On the plunger rod of a handheld cell counter, this part presses a microswitch, seats the return spring and keeps the plunger from turning. It travels 10 mm with the rod.

The datum is the rod's axis and the lower face of a retaining clip on the rod, at rest.
- Rod: 5 mm, with a flat 1.8 mm from the axis on the front.
- Return spring: 6.7 mm outside, 20.3 mm long as fitted. Its fixed end is 23.3 mm below the datum. It pushes with 2.4 N at rest and 7 N at full stroke.
- Fixed barrel round the part: bore 10 mm, outside 13.3 mm, with a slot 3.8 mm wide along its back.
- Switch lever: its free end is 12.6 mm below the datum and 6.1 mm behind the axis. Press it back about 2 mm; its travel ends at 2.3 mm.
- At full stroke the next fixed part is 11.3 mm below the clip.

There is no grease. 3,000 are needed each year.

One moulding does all three jobs. It is acetal, which slides dry on the lever and in the slot.

The first 3 mm has a D-shaped bore that fits the rod's flat. Below it a 7 mm cup holds the spring's end centred, and its floor gives the spring its 20.3 mm fitted length. The spring itself holds the cam against the clip, so nothing else fixes it.

A fin passes through the barrel's slot with 0.1 mm each side at rest. Through the D-bore it stops the rod from turning. It stands 8.1 mm from the axis, far enough out to reach the lever.

The fin's leading edge is a ramp of about 33°. It meets the lever after some 5.6 mm of travel and pushes it back gradually. Behind the ramp 4 mm is practically flat, so over the last 1.7 mm or so the rod runs to its stop without pressing the lever further. The lever stays about 0.4 mm short of its own end.

The sleeve is 9.5 mm long and clears the part below by 1.8 mm.

The part in CadQuery (millimetres):

```python
"""Switch cam. Origin on the rod's axis at the clip's lower face; x runs down the rod, z to the front.

It sits on the rod's flat, and the spring holds it against the clip. Its fin runs in the barrel's slot and keeps the plunger from turning."""

import math
import cadquery as cq

ROD_D = 5
ROD_FLAT = 1.8
CAM_L = 9.5
CAM_SEAT = 3
CAM_FIN = 8.1
CAM_FLAT = 4
FIN_HALF = 1.7


def turned(*profile):
    """A round about x from (x, diameter) corners."""
    return (
        cq.Workplane("XY")
        .polyline([(x, d / 2) for x, d in profile])
        .close()
        .revolve(360, (0, 0, 0), (1, 0, 0))
    )


# The fin's sides draft towards the far end
fin_root = FIN_HALF + CAM_L * math.tan(math.radians(0.6))
fin_sides = (
    cq.Workplane("XY")
    .polyline([(0, -fin_root), (CAM_L, -FIN_HALF), (CAM_L, FIN_HALF), (0, fin_root)])
    .close()
    .extrude(-9)
)

fin = (
    cq.Workplane("XZ")
    .polyline([(0, -4), (0, -CAM_FIN), (CAM_FLAT, 0.05 - CAM_FIN), (CAM_L, -4.5), (CAM_L, -4)])
    .close()
    .extrude(2, both=True)
    .intersect(fin_sides)
)

body = turned((0, ROD_D + 0.05), (0, 9.2), (CAM_L, 9), (CAM_L, 7.2), (CAM_SEAT, 7), (CAM_SEAT, ROD_D + 0.05))

# Key for the rod's flat
flat = (
    cq.Workplane("XY", origin=(0, 0, ROD_FLAT))
    .box(CAM_SEAT, 4, 2.8 - ROD_FLAT, centered=(False, True, False))
)

result = fin.union(body).union(flat)
```
